In an air gripper, this piece joins the piston to two opposed jaws and turns its stroke into theirs. Its datum is the wall on which its head rests when the jaws are closed.
- Below the wall: a 10 mm reamed bore with a rod seal. The piston seats 12.5 mm down and is held by an M5 bolt reaching 5.6 mm into this piece.
- Above it: a slot 8.05 mm wide and 34 mm long, with an 11 mm round way through its middle for the stem, and a cover 13 mm up.
- Jaws: slanted T-slots at 40° to the axis, 6.2 mm wide with a 3.4 mm mouth. Square to the slope from the datum's centre, their lips lie from 6 to 8.4 mm and their floors at 11.1 mm.
- Stroke: 5 mm up, 60 times a minute.
- Forces: 483 N up, 435 N down; 3.5 N m while the bolt is tightened.
- Greased, dry air. We need 2,000 yearly.

Rod and wedge are one piece of C45, so no joint sits between the rod and its slopes. The stem is turned and tapped, the head milled, and the wings cut on an angle fixture. Hardening, grinding and 10 µm of nickel follow.

The head is 24 mm long, 7.8 mm wide and 7 mm high. At full stroke it stays 1 mm under the cover, and the 8.05 mm slot keeps it from turning while the bolt is tightened. Each wing is 5.6 mm over its ribs with a 3 mm neck, so it overlaps each jaw lip by 1.1 mm. Pulling down, a wing carries 218 / sin 40° = 339 N. The grooves have 0.2 mm root radii to ease the notch. Each working face has 0.07 mm of play before plating.

The stem is ground to 9.92 mm, with a 9.4 mm relief under the head where the wheel runs out. A slim lead-in at its end spares the rod seal.

CAD program (FreeCAD, mm):

```python
"""Wedge cam. z = 0 under the head; the stem is the piston rod"""

import math
import FreeCAD as App
import Part
from FreeCAD import Vector

M5 = (5, 0.8, 4.2)
DRILL_POINT = 118
BREAK = 0.2  # countersink round the thread
LEAD_R, LEAD_Z = 0.3, 0.8  # 20 degree lead-in for the rod seal
ROD_BORE = 10  # reamed H7; anodising leaves the stem 0.035 of play
ROOT_R = 0.2
WEDGE_ANGLE = 40  # from the piston's axis
WEDGE_FLOOR = 11.1
WEDGE_UNDERCUT = 8.4
WEDGE_CORE = 5.5
WEDGE_PLAY = 0.07  # off each face of the cam's ribs; the air takes it up one way while the jaws grip
WEDGE_LEAD = 0.5  # lead-in under the ends of the wings
HEAD_L, HEAD_W, HEAD_H = 24, 7.8, 7
WING_W, NECK_W = 5.6, 3  # over the ribs and between the grooves
CAM_NICKEL = 0.01  # all over, the rod seal's track too
STEM_D, STEM_L = ROD_BORE - 0.06 - 2 * CAM_NICKEL, 12.5  # as ground
STEM_RELIEF_D, STEM_RELIEF_W = 9.4, 1  # run-out for the grinding wheel
STEM_THREAD, STEM_DRILLED = 7, 9


def point_length(d, angle=DRILL_POINT):
    """Length of a drill's point."""
    return d / 2 / math.tan(math.radians(angle / 2))


def half_section(*points):
    """A closed outline of (radius, z), to revolve about z."""
    corners = [Vector(r, 0, z) for r, z in points]
    return Part.Face(Part.makePolygon(corners + corners[:1]))


def stepped_hole(d, depth, drill, drilled, sink, at):
    """The room of a countersunk hole, tapped or reamed to d, that goes into the xy plane of the placement at."""
    outline = half_section((0, 0), (sink / 2, 0), (d / 2, (d - sink) / 2), (d / 2, -depth), (drill / 2, -depth),
                           (drill / 2, -drilled), (0, -drilled - point_length(drill)))
    return outline.revolve(Vector(0, 0, 0), Vector(0, 0, 1), 360).transformed(at.toMatrix())


M5_SINK = M5[0] + 2 * BREAK

stem, relief = STEM_D / 2, STEM_RELIEF_D / 2

# Head, with a lead-in under each end and two slopes
y = HEAD_W / 2
x = math.sqrt((HEAD_L / 2) ** 2 - y ** 2)
outline = Part.Wire([
    Part.LineSegment(Vector(-x, -y, 0), Vector(x, -y, 0)).toShape(),
    Part.Arc(Vector(x, -y, 0), Vector(HEAD_L / 2, 0, 0), Vector(x, y, 0)).toShape(),
    Part.LineSegment(Vector(x, y, 0), Vector(-x, y, 0)).toShape(),
    Part.Arc(Vector(-x, y, 0), Vector(-HEAD_L / 2, 0, 0), Vector(-x, -y, 0)).toShape(),
])
cam = Part.Face(outline).extrude(Vector(0, 0, HEAD_H))
ends = [e for e in cam.Edges if isinstance(e.Curve, Part.Circle) and e.CenterOfMass.z < HEAD_H / 2]
cam = cam.makeChamfer(WEDGE_LEAD, ends)

# The room over a slope, with x out of the slope and z along it
slope = Part.makeBox(HEAD_L, 2 * HEAD_W, 2 * HEAD_L, Vector(WEDGE_FLOOR - WEDGE_PLAY, -HEAD_W, -HEAD_L))
# A step and a groove with round roots in each flank leave a T-shaped wing
step = Part.makeBox(HEAD_L, HEAD_W, 2 * HEAD_L, Vector(WEDGE_CORE, WING_W / 2, -HEAD_L))
groove = Part.makeBox(WEDGE_UNDERCUT + WEDGE_PLAY - WEDGE_CORE, HEAD_W, 2 * HEAD_L,
                      Vector(WEDGE_CORE, NECK_W / 2, -HEAD_L))
roots = [e for e in groove.Edges if e.Length > HEAD_L and e.CenterOfMass.y < WING_W / 2]
flank = step.fuse(groove.makeFillet(ROOT_R, roots))
room = slope.multiFuse([flank, flank.mirror(Vector(0, 0, 0), Vector(0, 1, 0))]).removeSplitter()
for angle in (-WEDGE_ANGLE, WEDGE_ANGLE - 180):
    cam = cam.cut(room.rotated(Vector(0, 0, 0), Vector(0, 1, 0), angle))

# Stem, tapped for the piston bolt
rod = half_section((0, -STEM_L), (stem - LEAD_R, -STEM_L), (stem, LEAD_Z - STEM_L), (stem, -STEM_RELIEF_W),
                   (relief, -STEM_RELIEF_W), (relief, 0), (0, 0))
cam = cam.fuse(rod.revolve(Vector(0, 0, 0), Vector(0, 0, 1), 360))
cam = cam.cut(stepped_hole(M5[0], STEM_THREAD, M5[2], STEM_DRILLED, M5_SINK,
                           App.Placement(Vector(0, 0, -STEM_L), App.Rotation(Vector(1, 0, 0), 180))))

result = cam.removeSplitter()
Part.show(result)
```
